The fixed barrel of a pin cylinder sits in a lock handle's 19.1 mm bore, on a shoulder 18.8 mm below the handle's face, with a 14.8 mm hole beyond; all depths here run from that face. In it turns a 10.93 mm plug, whose 14.4 mm flange bears at 3.2 mm and has, behind a lip that ends at 1.4 mm, a 110 degree notch down to 5.8 mm radius, which must limit the turn to 80 degrees at 0.5 N m; a clip on the plug runs behind the barrel. Four rows of 2.2 mm pins, 90 degrees apart, lie at 5.8, 9.0 and 12.2 mm, their chambers closed by a pressed-on sleeve of 18.2 mm bore and 19 mm outside, from 4.0 to 14.2 mm. An M3 screw enters from the side at 16.5 mm to hold it in the handle; its tip ends 5 mm from the axis, where the plug is necked to 9.4 mm from 14.8 to 18.8 mm. Outdoor use, 50,000 a year.

Zinc die casting forms the barrel, its flange recess and the stop lug; only the faces that fit are cut. Nickel plating protects it.

The bore is reamed to 11 mm, 0.07 mm over the plug, because any more play would weaken the code. The twelve 2.25 mm pin holes are drilled in an indexing jig before reaming, so the reamer clears their burrs.

The barrel is turned to 18.25 mm, a 0.05 mm press for the sleeve, and steps down behind it so that the sleeve starts easily. A 19 mm collar fills the front of the handle's bore.

A lug 30 degrees wide stands in the plug's 110 degree notch and leaves 80 degrees of turn. At 0.5 N m it takes about 76 N.

The M3 thread runs through the 3.5 mm wall. A small dimple in the front face marks how the key goes in.

CAD program (CadQuery, mm):

```python
"""Shell. The origin is on the bore's axis, 10 mm below the handle's face; +z runs into the handle, so depth = z + 10."""

from math import radians, tan
import cadquery as cq

DRAFT = 1
RETAINER_SCREW_Z = 6.5
SHELL_Z, COLLAR_Z, SHELL_BORE = (-9.8, 8.8), -6.3, 11
SLEEVE_D, SLEEVE_WALL, SLEEVE_Z = 19, 0.4, (-6, 4.2)
CHAMBER_R = SLEEVE_D / 2 - SLEEVE_WALL
BARREL_D = 2 * CHAMBER_R + 0.05
PLUG_FLANGE_D = 14.4
PLUG_LIP_Z = -8.6
PLUG_FLANGE_Z = -6.8
LIMIT_R, LIMIT_ANGLE = 5.8, 30  # a lug of the shell stands in a notch of the plug's flange
KEYWAY_Z, CUTS = 7.5, (5.3, 8.5, 11.7)  # the key's tip stops on the keyway's floor; cuts are measured from the tip
TUMBLER_D = 2.2


def turned(points, angle=360):
    """A profile of (radius, z) revolved about z."""
    return cq.Workplane("XZ").polyline(points).close().revolve(angle, (0, 0, 0), (0, 1, 0))


def sector(angle, r0, r1, z0, z1):
    """A piece of a ring, centred on +x."""
    ring = turned([(r0, z0), (r1, z0), (r1, z1), (r0, z1)], angle)
    return ring.rotate((0, 0, 0), (0, 0, 1), -angle / 2)


BARREL = [(BARREL_D / 2 - 0.1, SHELL_Z[1]), (BARREL_D / 2 - 0.1, SLEEVE_Z[1] + 0.6), (BARREL_D / 2, SLEEVE_Z[1]), (BARREL_D / 2, COLLAR_Z)]

front, rear = SHELL_Z
slope = tan(radians(DRAFT))
shell = turned([
    (SHELL_BORE / 2, rear),
    *BARREL,
    (SLEEVE_D / 2, COLLAR_Z),
    (SLEEVE_D / 2 - (COLLAR_Z - front) * slope, front),
    (PLUG_FLANGE_D / 2 + 0.2 + (PLUG_FLANGE_Z - front) * slope, front),
    (PLUG_FLANGE_D / 2 + 0.2, PLUG_FLANGE_Z),
    (SHELL_BORE / 2 + 0.3, PLUG_FLANGE_Z),
    (SHELL_BORE / 2, PLUG_FLANGE_Z + 0.3),
])
shell = shell.union(sector(LIMIT_ANGLE, LIMIT_R + 0.2, PLUG_FLANGE_D / 2 + 0.5, PLUG_LIP_Z + 0.2, PLUG_FLANGE_Z))

# the mark for the key's notch
mark = cq.Workplane("XY", origin=((SLEEVE_D + PLUG_FLANGE_D) / 4, 0, front)).circle(0.5).extrude(0.4, taper=10)
shell = shell.cut(mark)

# pin holes, in four rows
for plane in ("YZ", "XZ"):
    pins = (
        cq.Workplane(plane)
        .pushPoints([(0, KEYWAY_Z - cut) for cut in CUTS])
        .circle((TUMBLER_D + 0.05) / 2)
        .extrude(SLEEVE_D / 2, both=True)
    )
    shell = shell.cut(pins)

# retainer screw
screw = cq.Workplane("XZ", origin=(0, 0, RETAINER_SCREW_Z)).circle(3 / 2).extrude(CHAMBER_R)
shell = shell.cut(screw)

result = shell
```
